This part hangs the right-hand spring housing of a walking aid on the wearer's belt and must come off the belt without tools. Measured from the hip axis, the housing's flat back has M4 threads at 13.0 mm back and 28.1 down, 13.2 back and 21.2 up, and 27.9 back and 2.0 down, each in a socket 7.4 mm wide and 2.2 deep; two screw heads, 5.5 across, must stay reachable at 24.5 back, 11.9 up and at 43.1 back, 4.3 up. The belt's 38 mm band, 1.2 thick and doubled at the front, has its middle 53 above the axis. It can be gripped 86 ahead, where it lies 58 inboard of the housing's back and faces 44 degrees forward, and 82 behind, 45 inboard and facing 48 degrees rearward. At both places it stands 3.6 off the belt's soft pad, to which it is tacked every 30 mm. The hip passes 5.5 N m; 20,000 are needed a year.

The 5.5 N m becomes a couple of about 33 N at two grips 168 mm apart, so a moulded bracket with its clips in one piece will do. I choose glass-filled nylon, 3 mm thick, bent in plan to follow both faces of the belt.

Each clip hoods the band's top edge. A tongue 16.6 wide and 2.2 thick runs down behind the band, and its hook shuts the channel below. The channel is 2.6 deep, enough for two layers of webbing. To let them out, the hook moves back about 3.2 mm over a 40 mm tongue, a strain near 0.7 %. A fingertip does this through a window 19.6 wide. Behind the tongue 1.4 mm is free, and the soft pad gives way for the other 1.8 mm. The window also keeps wall and tongue from overlapping in the mould's draw. Where the tongue meets the hood, a sharp corner on the side that stretches could double the 0.7 %. A radius of 0.5 mm there keeps the peak near 1 %, and it starts just above the band's edge, so the band still seats.

Three 7 mm spigots enter the housing's sockets with 0.4 mm of play. The clamping of the M4 screws carries the shear, and the spigots bear only if the joint slips. Two holes of at least 6.5 mm give the screwdriver its way to the other heads. Ribs 3 mm high stiffen the clips' edges.

The part in CadQuery (millimetres):

```python
"""Right bracket. The origin is on the hip axis, 16.5 outboard of the housing's back: x back, y up, z inboard.
It is drawn for the left side, with z outboard, and mirrored at the end."""

import math
import cadquery as cq

HIP_BACK, HIP_FORWARD = 36, 150  # flexion, from the thigh square to the belt: the thigh's angle plus the belt's pitch
DRAFT = 1
WAIST = [(10, 118, 45), (36, 126, 80), (80, 146, 55), (128, 134, 84), (180, 104, 0)]
WEB_W, WEB_T = 38, 1.2  # standard 38 mm webbing
BAND_TOP, BAND_BOTTOM, BAND_LIFT = WEB_W / 2, -WEB_W / 2, 9.6  # upper band and waist webbing are one rail for the clips
LAYER_GAP = 0.2
PIVOT = (29, 180, -53)  # in the belt
TOE_IN, POD_DROOP = 10, 28
BRACKET_T, BRACKET_BENDS = 3, (40, 40)
BRACKET_OUTLINE = [(-84, 71, 0), (-84, 33, 0), (-72, 23, 40), (-44, -24, 60), (-18, -44, 30), (30, -38, 30), (54, 2, 60), (80, 42, 0), (80, 84, 0), (68, 85, 5),
                   (40, 43, 12), (10, 47, 40), (-14, 46, 30), (-34, 36, 14), (-60, 54, 90)]
FRONT_CLIP_AT, REAR_CLIP_AT = 15, -33  # along the belt from the foot of each side's normal
CLIP_W, CLIP_TOP, CLIP_BOTTOM, CLIP_T = 27, 31, -33, 3.3
WINDOW_W, TONGUE_W, TONGUE_T = 19.6, 16.6, 2.2
HOOK_LAP, HOOK_LAND, HOOK_LEAD, PRESS_TAB = 0.8, 2, 7.5, 9.5  # the hook shuts the channel and laps into the window; lengths from the band's edge
CLIP_RIB_W, CLIP_RIB_H = 2.2, 3
MOUNT_SPIGOT_D, MOUNT_SPIGOT_H, ACCESS_D = 7, 2, 6.5
POD_BACK = 16.5
COVER_SCREWS = [(16, 22), (36, 24), (64, 14.3), (46, -17)]
SPACER_RADII = (31, 25, 28)
THIRD_SPACER = 24
M4_CLEAR = 4.5
BUFFER_D = 13
REAR_BUFFER_D = 10
ARM_W = 12
ARM_LEAN = 22
ROOT_LEAD = 10
ARM_BEARING = -90 - ARM_LEAN
ROOT_BEARING = ARM_BEARING - ROOT_LEAD
ROOT_IN_POD = POD_DROOP + ROOT_BEARING
BUFFER_LEADS = [math.degrees(math.asin((ARM_W + d) / 2 / r)) for d, r in zip((REAR_BUFFER_D, BUFFER_D), SPACER_RADII)]
SPACER_ANGLES = [ROOT_IN_POD + HIP_BACK + BUFFER_LEADS[0], ROOT_IN_POD - HIP_FORWARD - BUFFER_LEADS[1], THIRD_SPACER]
CLIP_INSIDE = BAND_LIFT + 2 * WEB_T + LAYER_GAP


def polar(radius, angle):
    return cq.Vector(radius * math.cos(math.radians(angle)), radius * math.sin(math.radians(angle)), 0)


SPACERS = [polar(r, a) for r, a in zip(SPACER_RADII, SPACER_ANGLES)]


def rounded(points, workplane):
    """A closed outline through corners (x, y, radius)."""
    corners, bends = [cq.Vector(p[0], p[1], 0) for p in points], []
    for k, here in enumerate(corners):
        radius = points[k][2]
        back, on = (corners[k - 1] - here).normalized(), (corners[(k + 1) % len(points)] - here).normalized()
        half = back.getAngle(on) / 2
        reach = radius / math.tan(half)
        bends.append((here + back * reach, here + (back + on).normalized() * (radius / math.sin(half) - radius), here + on * reach, radius))
    at = bends[-1][2]
    outline = workplane.moveTo(at.x, at.y)
    for start, middle, end, radius in bends:
        if (start - at).Length > 1e-6:
            outline = outline.lineTo(start.x, start.y)
        if radius:
            outline = outline.threePointArc((middle.x, middle.y), (end.x, end.y))
        at = end
    return outline.close()


def meet(one, two):
    """Where two sides (bearing, distance) cross."""
    a, b = polar(1, one[0]), polar(1, two[0])
    det = a.x * b.y - a.y * b.x
    return (one[1] * b.y - two[1] * a.y) / det, (two[1] * a.x - one[1] * b.x) / det


def on_side(side, along):
    return polar(side[1], side[0]) + polar(along, side[0] + 90)


HIP = cq.Plane(origin=PIVOT, xDir=polar(1, 180 - TOE_IN), normal=polar(1, 90 - TOE_IN))
POD = cq.Plane(origin=(0, 0, 0), xDir=polar(1, -POD_DROOP), normal=(0, 0, 1))
CLIPS = [(WAIST[1], FRONT_CLIP_AT), (WAIST[3], REAR_CLIP_AT)]


def clip_plane(side, along, offset=0.0):
    """In the hip's frame, at a clip: x out of the belt, y up from the webbing's middle, z along the belt."""
    origin = HIP.toLocalCoords(on_side((side[0], side[1] + offset), along))
    out = HIP.toLocalCoords(HIP.origin + polar(1, side[0]))
    return cq.Plane(origin=origin, xDir=out, normal=out.cross(cq.Vector(0, 1, 0)))


def bracket_path(offset):
    """Corners (x, z, radius) of the bracket's plan in the hip's frame, offset from its inner face."""
    hub = (90, offset - POD_BACK - BRACKET_T)
    planes = [clip_plane(*clip, CLIP_INSIDE + offset) for clip in CLIPS]
    front, rear = [(math.degrees(math.atan2(p.xDir.z, p.xDir.x)), p.origin.dot(p.xDir)) for p in planes]
    ends = [p.origin + p.zDir * (k * 45) for p, k in zip(planes, (1, -1))]
    return [(ends[0].x, ends[0].z, 0), (*meet(front, hub), BRACKET_BENDS[0] + offset), (*meet(hub, rear), BRACKET_BENDS[1] + offset), (ends[1].x, ends[1].z, 0)]


def clip_span(clip, width, low, high, radius):
    """A clip's feature of that width, as the mould sees it along z."""
    plane = clip_plane(*clip, CLIP_INSIDE + CLIP_T / 2)
    half = width / 2 * plane.xDir.z
    x, y, z = plane.origin.toTuple()
    corners = [(x - half, y + low, radius), (x + half, y + low, radius), (x + half, y + high, radius), (x - half, y + high, radius)]
    return rounded(corners, cq.Workplane("XY", origin=(0, 0, z)))


def drawn(outline, back, front, taper=DRAFT):
    """A prism along z about that outline, which narrows toward +z by the taper."""
    grow = math.tan(math.radians(taper))
    ends = [outline.val().offset2D(-z * grow, "intersection")[0].translate(cq.Vector(0, 0, z)) for z in (-back, front)]
    return cq.Workplane(obj=cq.Solid.makeLoft(ends, True))


def along_belt(clip, corners):
    """A clip's profile (out of the belt, up), run along the belt."""
    return rounded(corners, cq.Workplane(clip_plane(*clip)).workplane(offset=-30)).extrude(60)


def clip_window(clip):
    return drawn(clip_span(clip, WINDOW_W, BAND_BOTTOM - PRESS_TAB - 1, BAND_TOP + 0.8, 1), 18, 18, -DRAFT)


def hood_pocket(clip):
    """It keeps the hood's walls even."""
    back, floor = BAND_LIFT - TONGUE_T - 1, CLIP_INSIDE - 0.2
    profile = [(back, BAND_TOP + 2.5, 0), (floor, BAND_TOP + 2.8, 0.5), (floor, CLIP_TOP - 3.3, 2), (back, CLIP_TOP - 2.4, 0)]
    return along_belt(clip, profile).intersect(drawn(clip_span(clip, CLIP_W - 6, BAND_TOP, CLIP_TOP, 1), 22, 22))


def make_clip(clip):
    back, face = BAND_LIFT - TONGUE_T, CLIP_INSIDE + CLIP_T
    hood = face - back
    body = along_belt(clip, [(CLIP_INSIDE, CLIP_BOTTOM - 2, 0), (face, CLIP_BOTTOM - 2, 0), (face, CLIP_TOP - 0.5, hood - 1), (back, CLIP_TOP, 0), (back, BAND_TOP + 0.3, 0), (CLIP_INSIDE, BAND_TOP + 0.1, 0)])
    ribs = along_belt(clip, [(face - 1, CLIP_BOTTOM + 1, 0), (face + CLIP_RIB_H - 1, CLIP_BOTTOM + 12, 20), (face + CLIP_RIB_H, CLIP_TOP + 1, hood), (back, CLIP_TOP + 2, 0), (back, CLIP_TOP - 1, 0), (face - 1, BAND_TOP + 1, 0)])
    ribs = ribs.cut(drawn(clip_span(clip, CLIP_W - 2 * CLIP_RIB_W - 1.6, CLIP_BOTTOM - 9, CLIP_TOP + 9, 1), 22, 22, -DRAFT))
    body = (
        body.union(ribs)
        .intersect(drawn(clip_span(clip, CLIP_W, CLIP_BOTTOM, CLIP_TOP + 6, 2), 22, 22))
        .cut(clip_window(clip))
        .cut(hood_pocket(clip))
    )
    # sprung tongue behind the band; a fingertip through the window presses its hook and tab back
    tab, crest = BAND_BOTTOM - PRESS_TAB, CLIP_INSIDE + HOOK_LAP
    tongue = along_belt(clip, [(back, tab, 0), (BAND_LIFT - 0.6, tab + 0.1, 0), (BAND_LIFT, BAND_BOTTOM - HOOK_LEAD, 0), (crest, BAND_BOTTOM - HOOK_LAND, 0.5), (crest, BAND_BOTTOM - 0.25, 0),
                               (BAND_LIFT, BAND_BOTTOM - 0.1, 0), (BAND_LIFT, BAND_TOP + 0.5, 0.5), (crest, BAND_TOP + 0.6, 0), (crest, BAND_TOP + 1, 0), (back, BAND_TOP + 1, 0)])  # rounded into the hood on the side that stretches
    tongue = tongue.intersect(drawn(clip_span(clip, TONGUE_W, tab - 2, BAND_TOP + 3, 1), 18, 6))
    return body.union(tongue)


def bracket_limits():
    return drawn(rounded(BRACKET_OUTLINE, cq.Workplane("XY", origin=(0, 0, -40))), 50, 28)


def make_left_bracket():
    mounts = [POD.toWorldCoords(s) for s in SPACERS]
    plan = bracket_path(0) + bracket_path(BRACKET_T)[::-1]
    bracket = rounded(plan, cq.Workplane("XZ").workplane(offset=-110)).extrude(220).intersect(bracket_limits())
    for clip in CLIPS:
        bracket = bracket.cut(clip_window(clip)).union(make_clip(clip))
    for at in mounts:
        bracket = bracket.union(post(at, MOUNT_SPIGOT_D, -POD_BACK, -POD_BACK + MOUNT_SPIGOT_H))
    bracket = bracket.cut(
        cq.Workplane("XY", origin=(0, 0, -POD_BACK - 2 * BRACKET_T))
        .pushPoints([(m.x, m.y) for m in mounts])
        .circle(M4_CLEAR / 2)
        .extrude(4 * BRACKET_T)
    )
    hidden = [POD.toWorldCoords(at) for at in COVER_SCREWS[:2]]  # the cover comes off with the bracket on
    for at in hidden:
        bracket = bracket.cut(post(at, ACCESS_D, -POD_BACK - 4 * BRACKET_T, 0, -DRAFT))
    return bracket


def post(at, diameter, z0, z1, taper=DRAFT):
    """A drafted round, of that diameter at z0, that narrows toward z1."""
    height = z1 - z0
    return cq.Workplane(obj=cq.Solid.makeCone(diameter / 2, diameter / 2 - height * math.tan(math.radians(taper)), height, cq.Vector(at.x, at.y, z0)))


result = make_left_bracket().mirror("XY")
```
